A NEMA 17 stepper hangs through a window in an 8 mm aluminium plate, with its front face level with the plate's top. It needs a mount that also sets the tension of its belt.

From the motor's axis, with x toward the driven pulley 78.25 mm away:

- Window: 52 along x, 45 along y.
- M4 threads in the plate at x = ±13, y = ±29.
- Motor: 42.3 square, 22 mm pilot 2 high, four M3 threads on a 31 mm square, 4.5 deep.
- Travel for the belt: 3 mm either way along x.
- Room on the plate: 60 along x, 78 along y, travel included.

The motor weighs about 0.45 kg. The belt runs 18.5 mm above the plate; allow 60 N of pull there. The technician slackens and tightens it from above. Dry, indoors. 600 a year.

Motor face and plate are level, so a flat piece can lie on both. It is laser cut from 2.5 mm S235 and zinc plated, with no bend to get square.

At 48 × 72 mm it bridges the window along y and rests on 13.5 mm of plate at each end. The motor's pilot sits in a 22.3 hole, and four 3.4 holes take its M3 screws. With 2.5 mm of steel, an M3 × 6 screw has 3.5 mm of thread in the motor and doesn't bottom at 4.5.

The four M4 holes are slots, 4.5 wide with 6 mm between end centres. They give the 3 mm each way. The motor has 4.85 mm free in the window along x, so the slots stop it before it touches. All four screws face up, so the belt is set by sliding the motor back and tightening them.

The model, in build123d:

```python
"""Motor bracket."""

from build123d import *

STEEL_T = 2.5
MOTOR_HOLES = 31
MOTOR_PILOT = 22
BRACKET_SIZE, BRACKET_SLOTS, BELT_ADJUST = (48, 72), (26, 58), 6
CLEAR = {3: 3.4, 4: 4.5, 5: 5.5, 6: 6.6, 8: 9}  # ISO 273 holes


def corners(length, width, at=(0, 0)):
    return [(at[0] + a * length / 2, at[1] + b * width / 2) for a in (-1, 1) for b in (-1, 1)]


with BuildPart() as bracket:
    with BuildSketch():
        RectangleRounded(*BRACKET_SIZE, 4)
        Circle(MOTOR_PILOT / 2 + 0.15, mode=Mode.SUBTRACT)
        with Locations(corners(MOTOR_HOLES, MOTOR_HOLES)):
            Circle(CLEAR[3] / 2, mode=Mode.SUBTRACT)
        with Locations(corners(*BRACKET_SLOTS)):
            SlotCenterToCenter(BELT_ADJUST, CLEAR[4], mode=Mode.SUBTRACT)
    extrude(amount=STEEL_T)

result = bracket.part
```
